The horizontal arm of a pick and place unit slides between a fixed linear motor and four guide carriages.

Datum: the middle of the head's bolt pattern; x runs to the rear, z up.
- Motor side: 29 magnets, 14.5 x 38 x 4.5 mm, at 17.4 mm pitch, middle at x 349. Their flux returns through the arm.
- Opposite side: a rail 15 mm wide and 560 mm long, middle at x 343, with fourteen M3 screws at 40 mm pitch from x 78. 
- Head (rail side, x 0) and end block (motor side, x 691) reach x −39 and 726. Each has four M5 screws at ±25, ±11 and two 5 mm dowels at ±16.

At full reach the tool, 400 mm ahead of the front carriage's middle, 74 mm below and 31 mm beside the arm's middle, takes 600 N down, 400 N along and 100 N across. 150 a year.

The arm is a beam and also the magnets' back iron, so it has to be steel. A flat bar of C45, 765 x 40 x 9 mm, does both jobs.

With the magnet grooves and rail seat cut, 600 N gives 240 N m / 2,250 mm³ = 107 MPa, and 100 N across adds 40 N m / 375 mm³ = 107 MPa. 400 N along adds up to 46 MPa. C45 yields at about 340 MPa.

The rail lies in a seat 1 mm deep along the whole back. Grooves 0.5 mm deep set the magnets' pitch without a gluing jig. Thirteen rail threads go right through under the magnet row; the first lies ahead of it and is blind.

The rail's side is milled first with the through holes, then the magnets' side, which is ground. Dowel holes are 5 mm deep with a 3.5 mm vent, so each pin presses down to a floor. Nickel plating stops rust.

The model, in build123d:

```python
"""Arm. Back iron of the Y magnets, with the rail's seat along its back. The dowels are pressed to the floors of their holes.

Here x runs from the arm's front end, so the middle of the head's bolt pattern is at x 39; y runs from the motor side's face toward the rail, z up from the arm's middle."""

from build123d import *

REAR = (1, 0, 0)
NEAR = (0, -1, 0)
FAR = (0, 1, 0)


def pair(middle, half):
    return middle - half, middle + half


def row(middle, pitch, count):
    return [middle + (k - (count - 1) / 2) * pitch for k in range(count)]


def grid(us, vs):
    return [(u, v) for u in us for v in vs]


def at_y(y, points):
    return [(x, y, z) for x, z in points]


PITCH = {2: 0.4, 3: 0.5, 4: 0.7, 5: 0.8, 6: 1, 8: 1.25}
LEAD_IN = 0.4
PRESS = -0.02
SEAT, SEAT_PLAY = 1, 0.1  # depth of the rail's seat; play of that seat and of the magnets' grooves
MAGNET_SEAT = 0.5
Y_POLE, Y_MAGNET_W = 17.4, 14.5
ARM_L, ARM_H, ARM_T = 765, 40, 9
HEAD_X, END_X = 39, 730  # middles of the two bolt patterns
ARM_SCREWS, ARM_PINS, ARM_PIN_D = grid(pair(0, 25), pair(0, 11)), grid(pair(0, 16), [0]), 5
ARM_PIN_DEPTH, ARM_PIN_VENT_D = 5, 3.5
ARM_SPOTS, ARM_SPOT_D, ARM_SPOT_DEPTH = grid((114, 658), [11]), 7, 0.5
Y_MAGNETS = 29
Y_TRACK_X = 388
Y_RAIL_W = 15
Y_RAIL_X = 382
Y_RAIL_HOLES = row(-5, 40, 14)


def stood(point, way, along=None):
    """A place whose z points the given way, and whose x runs along."""
    return Location(Plane(point, x_dir=along, z_dir=way))


def seats(points, way, on=Pos(), along=None):
    return [on * stood(point, way, along) for point in points]


FROM_TOP = (Align.CENTER, Align.CENTER, Align.MAX)


def block(xs, ys, zs, mode=Mode.ADD):
    with Locations(tuple(sum(ends) / 2 for ends in (xs, ys, zs))):
        Box(*(abs(ends[1] - ends[0]) for ends in (xs, ys, zs)), mode=mode)


def rounded(plane, us, vs, radius):
    with BuildSketch(plane) as outline:
        with Locations((sum(us) / 2, sum(vs) / 2)):
            RectangleRounded(us[1] - us[0], vs[1] - vs[0], radius)
    return outline.sketch


def seat_for(place, length, width, depth, radius=SEAT):
    """A locating seat with its lead-in, in the face that the place stands on."""
    for over, deep, taper in ((0, depth, 0), (LEAD_IN, LEAD_IN, 45)):
        extrude(rounded(Plane(place), pair(0, length / 2 + over), pair(0, (width + SEAT_PLAY) / 2 + over), radius + over), -deep, taper=taper, mode=Mode.SUBTRACT)


def drilled(points, way, d, depth):
    """Holes into the face that looks the given way."""
    with Locations(*seats(points, way)):
        Cylinder(d / 2, depth, align=FROM_TOP, mode=Mode.SUBTRACT)


def sunk(points, way, d, mouth):
    with Locations(*seats(points, way)):
        Cone(d / 2, mouth / 2, (mouth - d) / 2, align=FROM_TOP, mode=Mode.SUBTRACT)


def pointed(points, way, d, depth):
    """Blind holes that end in the drill's point."""
    drilled(points, way, d, depth)
    with Locations(*[seat * Pos(0, 0, -depth) for seat in seats(points, way)]):
        Cone(0, d / 2, 0.3 * d, align=FROM_TOP, mode=Mode.SUBTRACT)


def tapped(points, way, size, depth):
    """Blind threads; the core hole goes two pitches deeper."""
    drilled(points, way, size, depth)
    drilled(points, way, size - PITCH[size], depth + 2 * PITCH[size])


def reamed(points, way, d, depth, blind=False):
    drilled(points, way, d, depth)
    sunk(points, way, d, d + 2 * LEAD_IN)
    if blind:
        pointed(points, way, round(d) - 0.2, depth + 0.5)


rail = [(Y_RAIL_X + x, ARM_T - SEAT, 0) for x in Y_RAIL_HOLES]
with BuildPart() as arm:
    block((0, ARM_L), (0, ARM_T), pair(0, ARM_H / 2))
    seat_for(stood((0, ARM_T, 0), FAR, REAR), 3 * ARM_L, Y_RAIL_W, SEAT)
    with Locations(*at_y(0, grid(row(Y_TRACK_X, Y_POLE, Y_MAGNETS), [0]))):
        Box(Y_MAGNET_W + SEAT_PLAY, 2 * MAGNET_SEAT, 2 * ARM_H, mode=Mode.SUBTRACT)
    tapped(rail[:1], FAR, 3, 5.5)
    drilled(rail[1:], FAR, 3, ARM_T)
    for middle, y, way in ((HEAD_X, ARM_T - SEAT, FAR), (END_X, 0, NEAR)):
        drilled([(middle + x, 0, z) for x, z in ARM_SCREWS], NEAR, 5, ARM_T)
        pins = [(middle + x, y, z) for x, z in ARM_PINS]
        reamed(pins, way, ARM_PIN_D + PRESS, ARM_PIN_DEPTH, blind=True)
        drilled(pins, way, ARM_PIN_VENT_D, ARM_T)
    drilled(at_y(0, ARM_SPOTS), NEAR, ARM_SPOT_D, ARM_SPOT_DEPTH)

result = arm.part
```
